Design the bearing hub for a robot's suspension rocker, a 6 mm mild steel plate that swings 4.5° each way on a fixed 16 mm axle. Distances are from the plate's middle plane.

- The plate has a 26.2 mm hole; the hub is joined to it for good, square and centred.
- Two bought flanged bushes press in, one from each end: 16 bore, 18 outside, 12 long with a 1 mm flange 24 across.
- Inboard, an axle support's face stands at -21.3; outboard, a shim at +21. The rocker needs a little end play between them.
- The drive wheel's load, up to about 170 N on a level floor, acts 55 mm outboard of the plate, and so tries to tilt the hub on the axle.
- Indoors, no lubrication.
- 4,000 a year.

Tilt, not weight, sets the length. The wheel's 170 N at 55 mm makes 9.4 N m. With bushes about 29 mm apart between their middles, each takes some 320 N from it, so I want them as far apart as the room allows. Between support and shim there are 42.3 mm; less two flanges and 0.3 mm of play, the hub is 40 mm long.

It is turned from S235, which welds to the plate without trouble. The body is 26 mm across, and slips into the plate's hole. For the first 17 mm it is 28 mm across, and this shoulder sets the plate in the middle of the hub and square to the bore.

The bore is 18 mm for the bushes, with a 4 mm wall round it at the thinner end. Welding can pull it out of round, so it is turned to 17.7 mm at first and reamed to 18 H7 afterwards; the model shows it finished. Chamfers of 0.4 mm at both ends lead the bushes in.

The model, in build123d:

```python
"""Arm hub. Stands on its outboard end, at z = 0; the plate's middle plane is at z = 20."""

from build123d import *

ARM_T = 6
PIVOT_SEAT = 18
ARM_HUB_D = 26
ARM_HUB_SHOULDER = 28
ARM_HUB_L = 40
STANDING = (Align.CENTER, Align.CENTER, Align.MIN)

with BuildPart() as hub:
    Cylinder(ARM_HUB_D / 2, ARM_HUB_L, align=STANDING)
    Cylinder(ARM_HUB_SHOULDER / 2, (ARM_HUB_L - ARM_T) / 2, align=STANDING)
    Hole(PIVOT_SEAT / 2)
    ends = hub.edges().filter_by(GeomType.CIRCLE).group_by(Axis.Z)
    chamfer(ends[0] + ends[-1], 0.4)

result = hub.part
```
